This housing of a small DC motor joins it to a gearbox and returns the magnets' flux, 0.0675 mWb down each side. Distances run rearward from the mounting face, and angles from the lead exit: the gearbox has an 8 mm pilot hole 3.5 mm deep, chamfered 0.3 mm, and six M2.5 screws on a 26 mm circle, the first at 0°, entering 3.5 mm; a 7 mm bush runs from -3 to 1 mm, then has an 8.5 × 0.6 mm flange; two 130° magnets of 16 mm outer radius, centred at 0° and 180°, lie from 4 to 22 mm, and a spring at 270° pushes them towards 90°; a rear plate, 32.6 mm across and 1 mm thick, starts at 28.4 mm, with a 2.3 mm lug at 90° reaching 17.1 mm radius; a rear cover rests at 30.7 mm. The bush carries 27 N sideways. Stay within 37 mm diameter; 50,000 a year, for dry indoor use.

The housing must locate everything from one face and carry flux, so it is a deep-drawn cup of DC01 steel, zinc plated.

- The wall is 1.2 mm and the outside 34.5 mm. Flux density reaches 0.0675 mWb / (1.2 × 28.4 mm) = 2.0 T: saturated, and accepted for low mass.
- The 8 mm boss is both pilot and bush seat, bored to 6.97 mm for a press fit. The face inside 22 mm diameter is set back 0.1 mm, so the gearbox seats on the outer ring.
- Collars 0.6 mm high lengthen each M2.5 thread to 1.8 mm, or four pitches.
- Four dents stop the magnets' front ends at 4 mm. Two half-sheared pads, 0.7 mm deep, stop their edges at 65° and 115°.
- A 32.7 mm bore forms a 0.3 mm step for the rear plate. A 2.5 mm notch clocks it, and four 2 mm tabs fold over it.

CAD program (FreeCAD, mm):

```python
"""Can."""

from math import sqrt

import FreeCAD as App
import Part
from FreeCAD import Vector

CAN_R, CAN_LENGTH, CAN_WALL = 17.25, 30.7, 1.2
CAN_BORE_R = CAN_R - CAN_WALL
CAN_EDGE, DRAW_RADIUS = 1, 0.3
DISH_R, DISH_DEPTH = 11, 0.1  # the middle of the face is set back, so that the gearbox seats on the ring
BOSS_R, BOSS_HEIGHT = 4, 3  # the gearbox's pilot
MOUNT_CIRCLE = 26
MOUNT_HOLES = 6
MOUNT_THREAD = 2.5
COLLAR_D, COLLAR_HEIGHT = 3.4, 0.6  # pushed out of each hole's own metal, for four pitches of thread
DENT_R, DENT_DEPTH, DENT_Z = 1, 0.6, 2.5
DENT_ANGLES = (38, -38, 142, -142)  # stops for the magnets' ends
STOP_SPAN, STOP_LENGTH, STOP_DEPTH = 7, 8, 0.7  # a half-sheared stop for one edge of each magnet
FLANGE_SEAT_D = 8.7  # spot face for the front bush's flange
TAB_WIDTH, TABS, TAB_ANGLE = 2, 4, 45
TAB_SECTION = ((0, 0), (1.6, 1.1), (2.1, 0.4), (1.5, 0))  # inward and back from the tab's root
SEAT_R, SEAT_Z = 16.35, 28.4  # the rear plate's seat
KEY_WIDTH = 2.5
KEY_ANGLE = 90
MAGNET_SPAN = 130
MAGNET_Z = 4
MAGNET_LENGTH = 18
BUSH_D, BUSH_LENGTH, BUSH_GRIP = 7, 4, 0.03
BUSH_SEAT, FRONT_FLANGE_Z = BUSH_D - BUSH_GRIP, BUSH_LENGTH - BOSS_HEIGHT
PLATE_T = 1
PLATE_BACK = SEAT_Z + PLATE_T
ORIGIN, Z_AXIS = Vector(0, 0, 0), Vector(0, 0, 1)
MOUNT_ANGLES = [360 / MOUNT_HOLES * k for k in range(MOUNT_HOLES)]
TAB_ANGLES = [TAB_ANGLE + 360 / TABS * k for k in range(TABS)]


def turned(shape, angles):
    """Copies of the shape, turned about the can's axis."""
    return [shape.rotated(ORIGIN, Z_AXIS, angle) for angle in angles]


def mount_cylinders(diameter):
    cylinder = Part.makeCylinder(diameter / 2, CAN_WALL + COLLAR_HEIGHT, Vector(MOUNT_CIRCLE / 2, 0, 0))
    return turned(cylinder, MOUNT_ANGLES)


def rim_slot(width, z):
    """A cutter through the rim at +x, open to the rear."""
    return Part.makeBox(4 * CAN_WALL, width, CAN_LENGTH, Vector(CAN_R - 2 * CAN_WALL, -width / 2, z))


def corner_arc(start, centre, end):
    """A quarter circle."""
    middle = centre + (start + end - centre * 2) / sqrt(2)
    return Part.Arc(start, middle, end).toShape()


def can_form(inset, neck_end, rim):
    """What the can's outer skin (inset 0) or inner skin (inset CAN_WALL) encloses."""
    neck_r, skin_r, dish_z = BOSS_R - inset, CAN_R - inset, inset + DISH_DEPTH
    edge_r = DRAW_RADIUS if inset else CAN_EDGE
    root_r = DRAW_RADIUS + inset
    root_start, root_end = Vector(neck_r, 0, dish_z - root_r), Vector(neck_r + root_r, 0, dish_z)
    edge_start, edge_end = Vector(skin_r - edge_r, 0, inset), Vector(skin_r, 0, inset + edge_r)
    section = Part.Wire([
        corner_arc(root_start, Vector(neck_r + root_r, 0, dish_z - root_r), root_end),
        Part.makePolygon([root_end, Vector(DISH_R - DISH_DEPTH, 0, dish_z), Vector(DISH_R, 0, inset), edge_start]),
        corner_arc(edge_start, Vector(skin_r - edge_r, 0, inset + edge_r), edge_end),
        Part.makePolygon([edge_end, Vector(skin_r, 0, rim), Vector(0, 0, rim), Vector(0, 0, neck_end),
                          Vector(neck_r, 0, neck_end), root_start]),
    ])
    form = Part.Face(section).revolve(ORIGIN, Z_AXIS, 360)
    form = form.cut(turned(dent_punch(DENT_R + inset), DENT_ANGLES))
    if inset:
        form = form.cut(mount_cylinders(COLLAR_D))
    return form.removeSplitter()


def at_stops(inner_r, outer_r):
    """A piece of ring beside each magnet's edge, in the gap on the key's side."""
    base = Vector(0, 0, MAGNET_Z + MAGNET_LENGTH / 2 - STOP_LENGTH / 2)
    pad = Part.makeCylinder(outer_r, STOP_LENGTH, base, Z_AXIS, STOP_SPAN)
    pad = pad.cut(Part.makeCylinder(inner_r, STOP_LENGTH, base))
    middles = [KEY_ANGLE + side * (90 - MAGNET_SPAN / 2 - STOP_SPAN / 2) for side in (-1, 1)]
    return turned(pad, [middle - STOP_SPAN / 2 for middle in middles])


def dent_punch(radius):
    x = CAN_R - DENT_DEPTH + DENT_R
    shank = Part.makeCylinder(radius, 2 * DENT_Z, Vector(x, 0, -DENT_Z))
    return shank.fuse(Part.makeSphere(radius, Vector(x, 0, DENT_Z), Z_AXIS, 0, 90, 360))


def staked_tab():
    """One of the rim's tabs, leaning in over the rear plate."""
    points = [Vector(CAN_R - inward, 0, PLATE_BACK + back) for inward, back in TAB_SECTION]
    section = Part.Face(Part.makePolygon(points + points[:1]))
    ring = section.rotated(ORIGIN, Z_AXIS, -30).revolve(ORIGIN, Z_AXIS, 60)
    return ring.common(Part.makeBox(CAN_R, TAB_WIDTH, CAN_LENGTH,
                                    Vector(CAN_R / 2, -TAB_WIDTH / 2, PLATE_BACK - CAN_LENGTH / 2)))


staked = True

can = can_form(0, -BOSS_HEIGHT, CAN_LENGTH)
can = can.cut(can_form(CAN_WALL, -BOSS_HEIGHT, CAN_LENGTH))
# Seats for the bush and the rear plate; the neck is reamed to size, not ironed
can = can.cut(Part.makeCylinder(BUSH_SEAT / 2, 4 * BOSS_HEIGHT, Vector(0, 0, -2 * BOSS_HEIGHT)))
can = can.cut(Part.makeCylinder(FLANGE_SEAT_D / 2, CAN_WALL, Vector(0, 0, FRONT_FLANGE_Z)))
can = can.cut(Part.makeCylinder(SEAT_R, CAN_LENGTH, Vector(0, 0, SEAT_Z)))
can = can.cut(mount_cylinders(MOUNT_THREAD))
can = can.cut(turned(rim_slot(KEY_WIDTH, SEAT_Z), [KEY_ANGLE]))
if staked:
    # The magnets' stops, half-sheared from outside, and the rim's tabs
    can = can.fuse(at_stops(CAN_BORE_R - STOP_DEPTH, CAN_R - STOP_DEPTH)).removeSplitter()
    can = can.cut(at_stops(CAN_R - STOP_DEPTH, CAN_R + STOP_DEPTH))
    can = can.cut(turned(rim_slot(TAB_WIDTH, PLATE_BACK), TAB_ANGLES))
    can = can.fuse(turned(staked_tab(), TAB_ANGLES))

result = can.removeSplitter()
Part.show(result)
```
